Top half of the hull of a small radio-driven robot that is thrown and lands from 3 m. Millimetres: x left, y to the tail, z up from the floor. 150 a year.

- Bottom half: 208×286, joint at z 55, arched at radius 22 round the axles (y ±93, z 75). The drive inside reaches z 95.
- M3 screws from above, seats at z 59: (±87,−131), (±26,130), (±87,131); z 79: (±38,−134); z 95: (±71,−77). From below, z 92: (±89,−50), (±89,52).
- Dock 68×58 at y 41, z 88; M4 at (±29.5,17), and at (±28,64) into pillars ending at z 83, each under a 0.8 sealing washer. A module's foot, 52×34 at y 53, z 94.5, slides 3 to the tail to come off the dock.
- Aerial plate on the nose, 108×64 at y −62, z 109, with an aerial 25×25×6 under it at y −76; M3 at (±37,−86), (±37,−68).
- Panes at z 74: front 62×24, lamps 15×24 (x ±52.5), rear 26×16. Sides 26×16, z 69.
- Switch M10 (−87,30,99); socket M16 (56,128,82); rear vents (x −46, −62, z 66).
- Radio-transparent, IP65, −20 to 50 °C.

Aerials inside rule out metal, and the drop asks for a plastic that stays tough at −20 °C: PA6 of a toughened, light-stabilised grade, injection moulded, which 150 a year can carry if the tool stays simple. The wall is 3.2 mm, and the upper edges are rounded at 12 mm to take knocks.

The main pull is vertical. Screw wells, dock seat, plate seat and switch hole all open upward, and the sides have 1° of draft. Panes, socket and vents need four slides: nose, tail, left and right.

The back swells over each axle to clear the drive and dips to z 90 between them, where the dock begins. Each screw well is 7.4 mm wide with a 3 mm floor, so heads lie sunk. Screws that end in the shell get brass inserts: 4 mm holes in 8 mm bosses for M3, 5.6 mm in 11.5 mm for M4. The panes lie on 2 mm ledges with 0.3 mm of play. Those in the nose are recessed; the side and rear ones, 1.5 mm thick, lie about flush, and their top edges stand out by 0.2 mm at the sides and 0.4 mm at the rear.

CAD program (build123d, mm):

```python
"""Upper shell."""

import functools
import math
from build123d import *

WHEEL_D = 150
AXLE_Z = WHEEL_D / 2
AXLE_Y = 93  # half the wheelbase
M3_CLEAR, M4_CLEAR = 3.4, 4.5
INSERT_HOLE, INSERT_DEEP, BOSS_D = 4, 6.5, 8  # heat-set insert M3 x 5 and its boss
BIG_INSERT_HOLE, BIG_INSERT_DEEP, BIG_BOSS_D = 5.6, 9, 11.5  # heat-set insert M4 x 8, 6.3 over its knurl
HALF_W, HALF_L, BELLY = 104, 143, 31
SPLIT = 55  # the shells part below the windows
ARCH_R, ARCH_ANGLE, ARCH_FILLET = 22, 65, 5  # their joint rises over each axle, so that the upper shell lifts off the drive
WALL = 3.2
EDGE_R = 12
DRAFT = 1
BACK = [(-HALF_L, SPLIT, 0, 0), (-142.3, 71, 0, 0), (-140, 85, 1, 0), (-134, 95, 1.5, 0), (-120, 103.5, 2, 0), (-100, 109, 2, 0),
        (-75, 110.5, 2, 0), (-50, 110.5, 2, 0), (-29, 109.5, 1.5, 0), (-14, 102, 0.5, 0), (0, 93, 0, 0), (14, 90, 0, 0),
        (30, 93, 0, 0), (48, 101, 0, 3), (68, 108, 0, 5.5), (93, 110, 0, 5), (116, 106.5, 0, 1.5), (132, 98, 0, 0),
        (140, 86, 0, 0), (142.3, 71, 0, 0), (HALF_L, SPLIT, 0, 0)]
CHEEK_X, PANEL_X = (46, 57), (75, 80)  # where each step begins and ends
NOSE_SEAM, SEAM_W, SEAM_DEEP = [(51, -42), (80, -42), (93, -52)], 0.8, 0.4  # from the nose plate out to each flank
WELL_D, WELL_WALL, WELL_FLOOR = 7.4, 2.3, 3
RIM_BOSS_Z = 59
RIM_WELLS = [(s * x, y) for x, y in ((38, -134), (87, -131), (26, 130), (87, 131)) for s in (1, -1)]
NOSE_WELLS, NOSE_PILLAR_L = RIM_WELLS[:2], 20  # those between the panes end on pillars
TIE_X, TIE_Y = 71, -77  # two wells beside the nose plate reach the bulkheads of the front carrier
BELLY_WELLS = [(s * 89, y) for y in (-50, 52) for s in (1, -1)]
BELLY_BOSS_Z = 92
PANE_Y = -137
LEDGE = 2
PANE_PLAY = 0.3
FRAME_W, NOSE_PAD_Y = 2.4, -134.7
EYE_Z, WINDOW_W, WINDOW_H, WINDOW_R = 74, 62, 24, 3.5
LAMP_X, LAMP_W, LAMP_H, LAMP_R = 52.5, 15, 24, 3
PORT_W = 26
PORT_H = 16
PORT_R = 5
SIDE_EYE_Z = 69
PORT_X, TAIL_SEAT_Y, TAIL_PAD_Y = 102.3, 140, 137.5
SOCKET_X, SOCKET_Y, SOCKET_Z, SOCKET_HOLE = 56, 128, 82, 16.3  # M12 panel socket
SCOOP_W, SCOOP_Z, SCOOP_R = 45, 71, 5  # it lies so deep in the tail that the tyres shield its plug
VENT_XS, VENT_Z, VENT_HOLE, VENT_D, VENT_Y = (-46, -62), 66, 6.1, 11, 141.6  # microphone and breather
PLATE_W = 108
PLATE_L = 64
PLATE_R = 21
PLATE_Y = -62
PLATE_SEAT = 108.2
PLATE_SCREWS = [(s * 37, y) for y in (-86, -68) for s in (1, -1)]
HATCH_W, HATCH_L, HATCH_Y, TAPE_T = 54, 28, -76, 0.8  # opening under the nose plate, and the foam tape round it
PLATE_Z = PLATE_SEAT + TAPE_T
WINDOW_SEAT_Y = PANE_Y + TAPE_T  # the nose window lies on the same tape, which lets the shell swell and shrink round it
DOCK_W, DOCK_L, DOCK_Y, DOCK_Z, DOCK_T, DOCK_R = 68, 58, 41, 88, 6.5, 5
DOCK_SCREWS = [(s * 29.5, 17) for s in (1, -1)]
DOCK_PILLAR_X = 28
DOCK_PILLAR_L = 20
NYLON_T = 0.8
SWITCH_X, SWITCH_Y, SWITCH_Z, SWITCH_PAD, SWITCH_PANEL, SWITCH_HOLE = -87, 30, 99, 24, 3, 10.2
CARRIER_END = 97.5
SHELF_Z = 63
SHELF_HOLE_Y = 29
CHEEK_TOP = 95
FOOT_Z, FOOT_W, FOOT_L, FOOT_Y, FOOT_R = DOCK_Z + DOCK_T, 52, 34, 53, 4
FOOT_TRAVEL = 3
SLOPE = math.tan(math.radians(DRAFT))


def level(z):
    return Plane.XY.offset(z)


def facing(origin, way):
    """An upright plane that looks along way, with its y up."""
    return Plane(origin, Vector(0, 0, 1).cross(Vector(way)), way)


def slab(plane, w, h, r, deep, taper=0):
    """A rounded block from plane along its normal, narrowing by taper degrees."""
    less = abs(deep) * math.tan(math.radians(taper))
    with BuildPart(mode=Mode.PRIVATE) as block:
        for offset, cut in ((0, 0), (deep, less)):
            with BuildSketch(plane.offset(offset)):
                RectangleRounded(w - 2 * cut, h - 2 * cut, r - cut)
        if taper:
            loft(ruled=True)
        else:
            extrude(block.pending_faces[0], amount=deep, dir=plane.z_dir)
    return block.part


def post(x, y, z0, z1, d, taper=0):
    """A round boss or core pin, d across at z0, that grows by taper degrees toward z1."""
    plane = Plane((x, y, z0), z_dir=(0, 0, math.copysign(1, z1 - z0)))
    high = abs(z1 - z0)
    if taper:
        return Solid.make_cone(d / 2, d / 2 + high * math.tan(math.radians(taper)), high, plane)
    return Solid.make_cylinder(d / 2, high, plane)


def back_section(x, wall, flank=0, cheek=0, lean=0):
    """The hull's outline at x, wall inside the skin."""
    spine = [Vector(0, y, z) for y, z, _, _ in BACK]
    steps = [0]
    for a, b in zip(spine, spine[1:]):
        steps.append(steps[-1] + (b - a).length)
    ways = [Vector(0, 2 * SLOPE, 1), Vector(0, 2 * SLOPE, -1)]
    line = Edge.make_spline(spine, ways, parameters=steps, scale=False)
    points = []
    for point, step, (_, _, under, over) in zip(spine, steps, BACK):
        way = Vector(line.geom_adaptor().DN(step, 1)).normalized()
        inward = Vector(0, way.Z, -way.Y) if point.Z > SPLIT else Vector(0, -math.copysign(1, point.Y), 0)
        point += inward * (wall + flank * under - cheek * over)
        points.append(point + Vector(x - lean * (point.Z - SPLIT), 0, 0))
    ways = [way - Vector(lean * way.Z, 0, 0) for way in ways]
    return Wire([Edge.make_spline(points, ways, parameters=steps, scale=False), Edge.make_line(points[-1], points[0])])


@functools.cache
def back_body(wall=0):
    """The upper hull as one solid: cheeks, middle panel and flanks, rounded into the drafted sides."""
    rows = [(CHEEK_X[0], 0, 1), (CHEEK_X[1], 0, 0), (PANEL_X[0], 0, 0), (PANEL_X[1], 1, 0)]
    half = lambda s: [back_section(s * x, wall, flank, cheek) for x, flank, cheek in rows] + [back_section(s * (HALF_W - wall), wall, 1, 0, s * SLOPE)]
    body = Solid.make_loft(half(-1)[::-1] + half(1), ruled=True)
    return body.fillet(EDGE_R - wall, [e for e in body.edges() if abs(e.center().X) > HALF_W - wall - 2 and e.center().Z > SPLIT + 1])


def dock_recess(grow=0):
    """The dock's seat, and room behind it for the foot to slide."""
    seat = slab(Plane((0, DOCK_Y, DOCK_Z - grow)), DOCK_W + 2 + 2 * grow, DOCK_L + 2 + 2 * grow, DOCK_R + 1 + grow, 40, -2)
    return seat + slab(Plane((0, FOOT_Y + FOOT_TRAVEL, FOOT_Z - 0.5 - grow)), FOOT_W + 1 + 2 * grow, FOOT_L + 1 + 2 * grow, FOOT_R + grow, 30, -2)


def plate_recess(grow=0):
    return slab(Plane((0, PLATE_Y, PLATE_SEAT - grow)), PLATE_W + 0.6 + 2 * grow, PLATE_L + 0.6 + 2 * grow, PLATE_R + 0.3 + grow, 12, -3)


def switch_relief(grow=0):
    return post(SWITCH_X, SWITCH_Y, SWITCH_Z - SWITCH_PANEL + grow, 80, SWITCH_PAD - 2 * SWITCH_PANEL + 2 * grow, DRAFT)


def tail_scoop(grow=0):
    return slab(Plane((SOCKET_X, SOCKET_Y + 15, SCOOP_Z - grow)), SCOOP_W + 2 * grow, 30 + 2 * grow, SCOOP_R + grow, 45, -DRAFT)


def nose_seams():
    with BuildSketch(level(AXLE_Z), mode=Mode.PRIVATE) as lines:
        Polygon(*[(x, y - SEAM_W / 2) for x, y in NOSE_SEAM], *[(x, y + SEAM_W / 2) for x, y in NOSE_SEAM[::-1]], align=None)
        mirror(about=Plane.YZ)
    return [extrude(line, amount=45, dir=(0, 0, 1), mode=Mode.PRIVATE) - back_body(SEAM_DEEP) for line in lines.sketch.faces()]


def joint_profile(drop=0, half=HALF_L + 1):
    """What lies under the shells' joint, from the side; drop under its face."""
    angle, z = math.radians(ARCH_ANGLE), SPLIT - drop
    peak = AXLE_Z + (ARCH_R - drop) / math.cos(angle)
    foot = (peak - z) / math.tan(angle)
    with BuildSketch(mode=Mode.PRIVATE) as profile:
        humps = [corner for y in (AXLE_Y, -AXLE_Y) for corner in ((y + foot, z), (y, peak), (y - foot, z))]
        Polygon((-half, z), (-half, BELLY), (half, BELLY), (half, z), *humps, align=None)
        fillet([v for v in profile.vertices() if abs(v.X) < half and v.Y < AXLE_Z], ARCH_FILLET + drop)
        fillet(profile.vertices().group_by(Axis.Y)[-1], ARCH_R - drop)
    return profile.sketch


def arches(start, end):
    """The four arches over the axles, from start to end out from the middle."""
    humps = split(joint_profile(), Plane.XZ.offset(-SPLIT), Keep.BOTTOM, mode=Mode.PRIVATE)
    return [extrude(Plane.YZ.offset(s * start) * hump, amount=end - start, dir=(s, 0, 0), mode=Mode.PRIVATE) for s in (1, -1) for hump in humps.faces()]


TOP_WELLS = [(x, y, RIM_BOSS_Z + NOSE_PILLAR_L * ((x, y) in NOSE_WELLS)) for x, y in RIM_WELLS] + [(s * TIE_X, TIE_Y, CHEEK_TOP) for s in (1, -1)]
TOP_INSERTS = [(x, y, PLATE_Z) for x, y in PLATE_SCREWS]
DOCK_PILLARS, DOCK_PILLAR_TOP = [(s * DOCK_PILLAR_X, AXLE_Y - SHELF_HOLE_Y) for s in (1, -1)], SHELF_Z + DOCK_PILLAR_L
SOCKET_SEAT = Plane((SOCKET_X, SOCKET_Y - (SOCKET_Z - SCOOP_Z) * SLOPE, SOCKET_Z), (-1, 0, 0), (0, 1, SLOPE))
NOSE, TAIL = (0, -1, 0), (0, 1, 0)
NOSE_PANES = [(0, WINDOW_SEAT_Y, WINDOW_W, WINDOW_H, WINDOW_R), *[(s * LAMP_X, PANE_Y, LAMP_W, LAMP_H, LAMP_R) for s in (1, -1)]]
PORTS = [facing((PORT_X, 0, SIDE_EYE_Z), (1, 0, 0)), facing((-PORT_X, 0, SIDE_EYE_Z), (-1, 0, 0)), facing((0, TAIL_SEAT_Y, EYE_Z), TAIL)]


@functools.cache
def upper_room():
    """What the upper shell holds: the hull less its wall, the floors of the recesses, and the bosses and pads."""
    with BuildPart(mode=Mode.PRIVATE) as room:
        add(back_body(WALL))
        add([dock_recess(WALL), plate_recess(WALL), tail_scoop(WALL)], mode=Mode.SUBTRACT)
        add(switch_relief())
        add([slab(Plane((x, NOSE_PAD_Y - 10, RIM_BOSS_Z)), w + 2 * FRAME_W, 20, 2, 50, -DRAFT) for x, _, w, _, _ in NOSE_PANES], mode=Mode.SUBTRACT)
        add(slab(Plane((0, TAIL_PAD_Y + 5, EYE_Z - PORT_H / 2 - FRAME_W)), PORT_W + 2 * FRAME_W, 10, 1, 40, -DRAFT), mode=Mode.SUBTRACT)
        add([post(x, y, z, 120, WELL_D + 2 * WELL_WALL, 0.6) for x, y, z in TOP_WELLS], mode=Mode.SUBTRACT)
        add([post(x, y, z - INSERT_DEEP - 2, z, BOSS_D, DRAFT) for x, y, z in TOP_INSERTS], mode=Mode.SUBTRACT)
        add([post(x, y, DOCK_Z - BIG_INSERT_DEEP - 2, DOCK_Z, BIG_BOSS_D, DRAFT) for x, y in DOCK_SCREWS], mode=Mode.SUBTRACT)
        add([post(x, y, DOCK_PILLAR_TOP + NYLON_T, DOCK_Z, BIG_BOSS_D, DRAFT) for x, y in DOCK_PILLARS], mode=Mode.SUBTRACT)
        add([post(x, y, BELLY_BOSS_Z, 120, BOSS_D, DRAFT) for x, y in BELLY_WELLS], mode=Mode.SUBTRACT)
    return room.part


def upper_pins():
    """Wells, holes and the hatch, all from above."""
    pins = [post(x, y, z + WELL_FLOOR, 125, WELL_D, 0.6) + post(x, y, z, z + WELL_FLOOR, M3_CLEAR) for x, y, z in TOP_WELLS]
    pins += [post(x, y, z - INSERT_DEEP, z, INSERT_HOLE) for x, y, z in TOP_INSERTS]
    pins += [post(x, y, DOCK_Z - BIG_INSERT_DEEP, DOCK_Z, BIG_INSERT_HOLE) for x, y in DOCK_SCREWS]
    pins += [post(x, y, DOCK_PILLAR_TOP + NYLON_T, DOCK_Z, M4_CLEAR) for x, y in DOCK_PILLARS]
    pins.append(post(SWITCH_X, SWITCH_Y, SWITCH_Z - SWITCH_PANEL, SWITCH_Z, SWITCH_HOLE))
    pins.append(slab(Plane((0, HATCH_Y, PLATE_SEAT - WALL)), HATCH_W, HATCH_L, 4, WALL, -3))
    return pins


def pane_opening(plane, w, h, r):
    """A pane's pocket outward from plane, and the opening inside its ledge."""
    pocket = slab(plane, w + 2 * PANE_PLAY, h + 2 * PANE_PLAY, r + PANE_PLAY, 16, -2)
    return pocket + slab(plane, w - 2 * LEDGE, h - 2 * LEDGE, max(r - LEDGE, 1.5), -4, 2)


def side_openings():
    """What opens toward the left, the right, the nose and the tail."""
    openings = {(s, 0, 0): [pane_opening(port, PORT_W, PORT_H, PORT_R)] for s, port in zip((1, -1), PORTS)}
    openings[NOSE] = [pane_opening(facing((x, y, EYE_Z), NOSE), w, h, r) for x, y, w, h, r in NOSE_PANES]
    openings[TAIL] = [pane_opening(PORTS[2], PORT_W, PORT_H, PORT_R), Solid.make_cylinder(SOCKET_HOLE / 2, 30, facing(SOCKET_SEAT.origin, TAIL).offset(-4))]
    for x in VENT_XS:
        plane, seat = facing((x, VENT_Y, VENT_Z), TAIL), VENT_D + 0.5
        openings[TAIL].append(Solid.make_cone(seat / 2, seat / 2 + 0.5, 16, plane) + Solid.make_cylinder(VENT_HOLE / 2, 4, plane.offset(-4)))
    return openings


def belly_insert_holes():
    floor = BELLY_BOSS_Z + INSERT_DEEP
    holes = [post(x, y, BELLY_BOSS_Z, floor, INSERT_HOLE) for x, y in BELLY_WELLS]
    return holes + [post(x, y, floor, floor + 5.5, INSERT_HOLE, -DRAFT) for x, y in BELLY_WELLS if y < 0]  # the taller bosses are cored on


@functools.cache
def upper_skin():
    with BuildPart(mode=Mode.PRIVATE) as skin:
        add(back_body())
        add(post(SWITCH_X, SWITCH_Y, SWITCH_Z, 85, SWITCH_PAD, 3))
        add(nose_seams(), mode=Mode.SUBTRACT)
        add([dock_recess(), plate_recess(), tail_scoop(), post(SWITCH_X, SWITCH_Y, SWITCH_Z, 110, SWITCH_PAD + 1, 3)], mode=Mode.SUBTRACT)
        add([post(x, y, PLATE_Z, PLATE_SEAT - 1, BOSS_D, DRAFT) for x, y in PLATE_SCREWS])  # the plate's screws pull it onto these
    return skin.part


with BuildPart() as shell:
    add(upper_skin())
    add(upper_room(), mode=Mode.SUBTRACT)
    add(upper_pins() + belly_insert_holes(), mode=Mode.SUBTRACT)
    add(arches(CARRIER_END, HALF_W + 1), mode=Mode.SUBTRACT)
    for openings in side_openings().values():
        add(openings, mode=Mode.SUBTRACT)

result = shell.part
```
